- Purpose: hold a concave mirror inside a spectrophotometer's dark optics box, so that a fitter can tilt and focus it from behind while the box is shut.
- Datum: centre of the mirror's flat rear face. The mirror is glass, 25 mm across and 4 mm thick.
- A fixed steel plate, 1.5 mm thick, has its front face 7.5 mm behind the datum.
- Three M3 x 8 adjusting screws come through that plate from the rear, evenly spaced on an 8 mm radius. Their heads bear on the plate's back.
- A coil spring, 8 mm outside, stands on the plate on the mirror's axis and is 6 mm long in place. It pushes forward with 3.6 N/mm x 5.5 mm = 20 N.
- Focus travel: up to 1 mm toward the plate.
- Room: 15 mm radius round the axis.
- Stray reflections spoil readings.
- 6,000 a year, two in each instrument.

Three screws pull this cell back against one spring, so each carries about 20 / 3 = 7 N and the play in its thread is always taken up. One turn of one screw tilts the mirror by 0.5 mm over 12 mm, or 2.4 degrees.

The cell is round with all its features along one axis, so I turn it from aluminium bar, then drill and tap it. Black anodising keeps stray light down.

It is 27 mm across and 6.5 mm thick, rim included. A recess of 25.5 mm with a 1 mm rim centres the mirror and leaves 0.25 mm all round for adhesive. The spring sits in a pocket 8.2 mm wide and 4 mm deep; with the 2 mm gap to the plate that makes its 6 mm, and 1.5 mm of metal remains behind the glass.

The tips of M3 x 8 screws end 1 mm short of the mirror, so the full 1 mm of focus travel brings them right up to the glass. That leaves nothing for tilt, or for a screw that is up to 0.3 mm over length, and a tip can then push the mirror off its adhesive. So I ask the designer of the plate and its screws for M3 x 6 instead: they engage by 6 - 1.5 - 2 = 2.5 mm, five turns, which is ample for 7 N, and end 3 mm short of the mirror, or 2 mm at full focus travel. The cell's holes are tapped right through and take them as they are.

CAD program (build123d, mm):

```python
"""Mirror cell. Three screws draw it against a spring. They set tilt, aim and focus from outside the shut box, with the lamp lit."""

from math import cos, radians, sin
from build123d import *

def polar(r, angle, about=(0, 0)):
    return about[0] + r * cos(radians(angle)), about[1] + r * sin(radians(angle))


CELL_D = 27
CELL_T = 5.5
CELL_RIM = 1
CELL_GAP = 2
MIRROR_SPRING_L = 6
CELL_SEAT, CELL_POCKET, CELL_POCKET_H = 25.5, 8.2, MIRROR_SPRING_L - CELL_GAP
TILT_SCREWS = [polar(8, angle) for angle in (90, 210, 330)]  # to be M3 x 6, as M3 x 8 can touch the mirror


def turned(*outline):
    """The outline, as radius and z, turned about the z axis."""
    with BuildPart() as part:
        with BuildSketch(Plane.XZ):
            Polygon(*outline, align=None)
        revolve(axis=Axis.Z)
    return part.part


r, seat, pocket, floor = CELL_D / 2, CELL_SEAT / 2, CELL_POCKET / 2, CELL_POCKET_H - CELL_T
with BuildPart() as cell:
    add(turned((0, floor), (pocket, floor), (pocket, -CELL_T), (r, -CELL_T), (r, CELL_RIM), (seat, CELL_RIM), (seat, 0), (0, 0)))
    with Locations(*TILT_SCREWS):
        Hole(1.5)

result = cell.part
```
